- Ends the print head's travel at the left of a printer's beam and holds the home sensor.
- Datum: on the beam's front face, in the plane where the head must stop, midway between two rails. Left, forward and up as named.
- Rails: inner edges 40 mm above and below.
- Head: its aluminium plate arrives from the right, 16 to 28 mm forward, from 66 mm below to 19 mm above. Its shroud sweeps past 28 mm forward.
- A pulley cover begins 30 mm to the left.
- Beam threads: M4, 9.5 mm left, at 32 below and 20 above.
- A screw head 9.5 mm across and 3 mm high: 5.4 left, 34.5 above.
- Belt: 10 mm wide, 5.5 to 15.5 forward, both runs within 7 mm of a line 1 above.
- Sensor: inductive, 22.5 x 8 x 7.5 mm, range 2.5 mm on all metals; a 2.9 x 16 tapping screw holds it from the front, 15.5 mm from its tip; its lead leaves through the beam 25 left, 21 below.
- Stall push 86 N. 300 a year.

Belt, sensor, lead and a screw head all pass through the place where the stop must stand. One printed PA12 block with channels takes them all, without a mould and its slides.

The block is 27.5 mm long, 79 mm high and 23 mm deep. It fits between the rails and stays 5 mm behind the shroud. The head's plate meets about 300 mm² of its face, so a stalled motor presses with 86 / 300 = 0.29 N/mm².

An 18 mm high channel at the beam gives the belt at least 2 mm all round. A pocket of 12 mm clears the screw head.

The sensor slides into a channel 8.6 mm high, with its tip 1 mm behind the stop face. It sees the head before contact and is never struck. At the left the channel turns back to the beam for the lead. The two M4 screws sit in 8 mm wells, on 3 mm of nylon.

The part in OpenSCAD (millimetres):

```openscad
// X stop. The head's left end stop, with a square channel for the home sensor. Zero on the beam, in the stop face.

$fn = 96;
eps = 0.01;

REAR = [-90, 0, 0];
FRONT = [90, 0, 0];
CLEAR = 4.5;
PILOT = 2.3;
BASE_X = 300;
WELL_FLOOR = 3;
WHEEL_OFF = 9.9;
WHEEL = [BASE_X + WHEEL_OFF, 34.5];
X_BELT_Y = -10.5;
X_BELT_Z = 1;
X_STOP = 304.5;
X_STOP_SCREWS = [[314, -32], [314, 20]];
X_SENSOR_AT = [-16.5, -13, -21];

module block(xs, ys, zs) {
    translate([xs[0], ys[0], zs[0]])
        cube([xs[1] - xs[0], ys[1] - ys[0], zs[1] - zs[0]]);
}

// Each hole starts eps before its point.
module holes(points, way, d, depth) {
    for (p = points)
        translate(p) rotate(way) translate([0, 0, -eps])
            cylinder(d = d, h = depth + eps);
}

x = X_SENSOR_AT[0];
y = X_SENSOR_AT[1];
z = X_SENSOR_AT[2];
screws = [for (s = X_STOP_SCREWS) [X_STOP - s[0], -23, s[1]]];

difference() {
    block([-27.5, 0], [-23, 0], [-39.5, 39.5]);

    // Belt channel
    block([-27.5 - eps, eps], [X_BELT_Y - 7, eps], [X_BELT_Z - 9, X_BELT_Z + 9]);

    // Wheel recess
    holes([[X_STOP - WHEEL[0], 0, WHEEL[1]]], FRONT, 12, 4);

    // Screws and their head wells
    holes(screws, REAR, CLEAR, 23 + eps);
    holes(screws, REAR, 8, 23 - WELL_FLOOR);

    // Sensor channel and its way out to the rear
    block([-27.5 - eps, eps], [-21, y], [z - 4.3, z + 4.3]);
    block([-27.5 - eps, -22.5], [y - eps, eps], [z - 4.3, z + 4.3]);

    // Sensor screw: access through the front wall, pilot behind the channel
    holes([[x, -23, z]], REAR, 6, 3);
    holes([X_SENSOR_AT], REAR, PILOT, 10);
}
```
